Visitors must see a duelling robot's electronics through this hood, which also carries its head, pin switch and beacon. Datum: the deck's top, centre line, y rearward. Boards and their plugs fill x ±51, y −79 to 70, z up to 80, with loose leads around them. A ribbon bulges to y −88, but only between z 28 and 41, and one board's tongue reaches y 92 at z 28.

- Its supports inside stand at y −89.75 and, at z 12.5, at x ±56, the latter leaning in 3 degrees. M3 screws enter them at z 12.5: x ±26 in front, y 96 on both sides.
- Roof screws of M3 size: x 0 at y −52, −30, −8 and 14; x ±16.5 at y 67.
- Plugs of 9.8 x 5.7 mm pass the roof at (17, 28) and (±35.5, 36).
- Two 1 mm wires hook into the sides at y 67, 6.5 mm below the screws' level.
- A serial connector, 31 x 12.5 mm, faces rearward at x −22, z 34.5, and ends at y 98.6.

Children lift the 2 kg robot by its head. Ten a year.

A clear, closed hood without seams calls for a formed sheet, and at ten a year one simple tool is all I can justify. PETG forms easily and takes drilling and knocks better than acrylic.

The supports' 3 degrees become the draft on all four walls. Vertical corners have radii of 16 mm in front and 10 mm at the rear, measured at the rim (the draft narrows them to 11 and 5 mm at the roof), and the roof's edge has 6 mm, because a sheet thins most at sharp corners. I count on a mean wall of 1.3 mm. The roof is 90 mm above the deck, which leaves 8.7 mm over the boards for screw heads and a stiffener; so thin a roof needs one if it is to carry the robot.

The rim stops 0.3 mm above the deck, so that the tightened screws hold the height and not the trimmed edge. The lower holes are 4 mm for M3, to take up the scatter of forming, while those in the roof are 3.4 mm. This play would let the hood sink 0.5 mm, which is more than the gap, so strips of 0.3 mm card must lie under the rim until the screws are tight. Plugs pass through 12 mm holes. The serial connector ends 9 mm inside the rear wall, and its mating plug reaches it through a 36 x 20 mm window with rounded corners.

The model, in CadQuery:

```python
"""Cover. The finished part's z = 0 is the deck's top; the values named _Z count from the floor, 73 lower."""

import math
import cadquery as cq

LEFT, RIGHT = 1, -1
SIDES = (LEFT, RIGHT)
SHEET_T = 1.5
DECK_Z = 71.5
DECK_TOP = DECK_Z + SHEET_T
BUMPER_SCREW_X, COVER_SCREW_Z, COVER_SCREW_Y = 26, 85.5, 96
COVER_X, COVER_FRONT, COVER_REAR, ROOF_Z = 58, -92, 111, 163
COVER_T, COVER_DRAFT, COVER_CORNERS, COVER_EDGE = 1.3, 3, (16, 10), 6
RIM_GAP = 0.3
CLEAR_M3 = 3.4
COVER_HOLE = 4
PORT_X, PORT_W, PORT_H, PORT_CORNER = -22, 36, 20, 4  # window for the serial plug
BOARD_T = 1.6
POST_LENGTHS = (5, 20, 35, 10)
POST_ZS = [DECK_TOP + sum(POST_LENGTHS[:k]) + k * BOARD_T for k in range(4)]
INTERFACE_Z = POST_ZS[2] - BOARD_T
HEAD_Y = -98
EYE_X = 35.5
HEAD_SCREWS = (46, 68)
BEACON_Y = 67
BEACON_POST_X = 16.5
PIN_SCREW_Y = -8
RING_POST_Y = 14
SWITCH_YS = (PIN_SCREW_Y, RING_POST_Y)
TAIL_FOOT_Y, TAIL_FOOT_DROP, TAIL_FOOT_HOLE = 67, 6.5, 2
ROOF_HOLES, ROOF_HOLE_D = ((17, 28), (EYE_X, 36), (-EYE_X, 36)), 12  # deburred; they pass a three-way plug of 9.8 x 5.7
Y = cq.Vector(0, 1, 0)
Z = cq.Vector(0, 0, 1)


def rod(d, start, way, length):
    """A boss or a hole that runs from start along way."""
    return cq.Workplane(cq.Plane(origin=start, normal=way)).circle(d / 2).extrude(length)


DRAFT = math.tan(math.radians(COVER_DRAFT))
SIDE_X = COVER_X - COVER_T - DRAFT * (COVER_SCREW_Z - DECK_TOP) - 0.01
LEAN_COS, LEAN_SIN = math.cos(math.radians(COVER_DRAFT)), math.sin(math.radians(COVER_DRAFT))


def side_wall(side):
    """The inside of the cover's wall at its rear screw, with z pointing out."""
    return cq.Plane(origin=(side * SIDE_X, COVER_SCREW_Y, COVER_SCREW_Z), xDir=(0, side, 0), normal=(side * LEAN_COS, 0, LEAN_SIN))


def on_wall(side, y, up, out):
    return side_wall(side).toWorldCoords((side * (y - COVER_SCREW_Y), up, out))


def cover_body(inset):
    """The cover's outside, less inset all round; z = 0 is the deck's top."""
    front_r, rear_r = COVER_CORNERS
    plan = (
        cq.Sketch()
        .rect(2 * (COVER_X - inset), COVER_REAR - COVER_FRONT - 2 * inset)
        .vertices("<Y")
        .fillet(front_r - inset)
        .reset()
        .vertices(">Y")
        .fillet(rear_r - inset)
        .reset()
    )
    return (
        cq.Workplane("XY", origin=(0, (COVER_FRONT + COVER_REAR) / 2, 0))
        .placeSketch(plan)
        .extrude(ROOF_Z - DECK_TOP - inset, taper=COVER_DRAFT)
        .faces(">Z")
        .edges()
        .fillet(COVER_EDGE - inset)
    )


ROOF_SCREWS = [*((0, HEAD_Y + y) for y in HEAD_SCREWS), *((0, y) for y in SWITCH_YS), *((side * BEACON_POST_X, BEACON_Y) for side in SIDES)]
PORT_Z = INTERFACE_Z + BOARD_T + 6.3


def cover_holes():
    """A point outside, the way in, and the size of each."""
    roof = [(at, CLEAR_M3) for at in ROOF_SCREWS] + [(at, ROOF_HOLE_D) for at in ROOF_HOLES]
    holes = [(cq.Vector(*at, ROOF_Z), Z * -1, d) for at, d in roof]
    for side in SIDES:
        inward = side_wall(side).zDir * -1
        holes += [
            (cq.Vector(side * BUMPER_SCREW_X, COVER_FRONT, COVER_SCREW_Z), Y, COVER_HOLE),
            (on_wall(side, COVER_SCREW_Y, 0, 2), inward, COVER_HOLE),
            (on_wall(side, TAIL_FOOT_Y, -TAIL_FOOT_DROP, 2), inward, TAIL_FOOT_HOLE),
        ]
    return [(point - Z * DECK_TOP, way, d) for point, way, d in holes]


cover = (
    cover_body(0)
    .cut(cover_body(COVER_T))
    .cut(cq.Workplane("XY").box(3 * COVER_X, 3 * COVER_REAR, 2 * RIM_GAP))
)
for point, way, d in cover_holes():
    cover = cover.cut(rod(d, point, way, 5))

port = (
    cq.Workplane("XZ", origin=(PORT_X, COVER_REAR, PORT_Z - DECK_TOP))
    .rect(PORT_W, PORT_H)
    .extrude(6)
    .edges("|Y")
    .fillet(PORT_CORNER)
)

result = cover.cut(port)
```
